Four universal joints a year need their centre piece. Each joint links two forks set at right angles on a robot's drive shafts.

Measure from the joint's centre. Each fork has a slot 12.2 mm wide whose floor lies 8 mm from the centre and meets the cheeks in a 1 mm radius. One fork swings on a pin of 6.97 mm, the other on a pin of 3.97 mm. The pins cross at right angles in the centre, the thin one passing through the thick one, and your part carries both with no more than 0.05 mm of play.

Peak torque is 4.5 Nm, and it reverses when the robot brakes. The joint turns at about 109 rpm and bends up to 12.4° each way. It is greased but open to dust.

A cube does this job: 12 mm each way, which leaves 0.1 mm to either cheek of both slots. Bent by 12.4°, even a sharp edge would reach only 6 × (cos 12.4° + sin 12.4°) = 7.15 mm from the centre, so it clears the slot's floor at 8 mm. The radius beside the floor is tighter. When the block lies against a cheek, a sharp corner would stand √(0.15² + 1²) = 1.01 mm from the centre of that 1 mm radius, and so bite 0.01 mm into the fork. All outer edges are therefore broken by 0.2 mm before the block is hardened. The face on the cheek then ends at 5.8 × (cos 12.4° + sin 12.4°) = 6.91 mm, short of the radius, which begins at 7 mm.

Two through bores, 7 mm and 4 mm, cross in the middle. Torque presses hardest at the ends of the thin one, with about 6 × 4,500 × 11.4 / (4 × (11.4³ − 7³)) = 68 MPa, since the thick bore takes away the middle, and it reverses. Soft bores would soon be hammered oval, so the block is 42CrMo4, hardened through, and both bores are ground afterwards to leave 0.03 mm of play.

It starts as bright 12 mm square bar, so four faces need no machining. Small lead-ins help the pins in.

The part in OpenSCAD (millimetres):

```openscad
// Joint block.

$fn = 96;

LEAD_IN = 0.4;  // chamfer at a bore's mouth, unless another is given
PIN_D = 4;
CROSS_SIZE = 12;
EDGE_BREAK = 0.2;  // keeps the corners off the radius beside the fork's floor
CROSS_PIN_D = 7;
LOCK_PIN_D = PIN_D;
eps = 0.01;

// A cube with all its edges chamfered.
module chamfered_cube(size, c) {
    inner = size - 2 * c;
    hull() {
        cube([size, inner, inner], center = true);
        cube([inner, size, inner], center = true);
        cube([inner, inner, size], center = true);
    }
}

// A through bore, down from its mouth at z = 0.
module reamed(d, depth, lead = LEAD_IN) {
    r = d / 2;
    rotate_extrude()
        polygon([
            [0, eps],
            [r + lead + eps, eps],
            [r, -lead],
            [r, -depth - eps],
            [0, -depth - eps]
        ]);
}

difference() {
    chamfered_cube(CROSS_SIZE, EDGE_BREAK);
    translate([CROSS_SIZE / 2, 0, 0])
        rotate([0, 90, 0])
            reamed(CROSS_PIN_D, CROSS_SIZE);
    translate([0, CROSS_SIZE / 2, 0])
        rotate([-90, 0, 0])
            reamed(LOCK_PIN_D, CROSS_SIZE, 0.3);
}
```
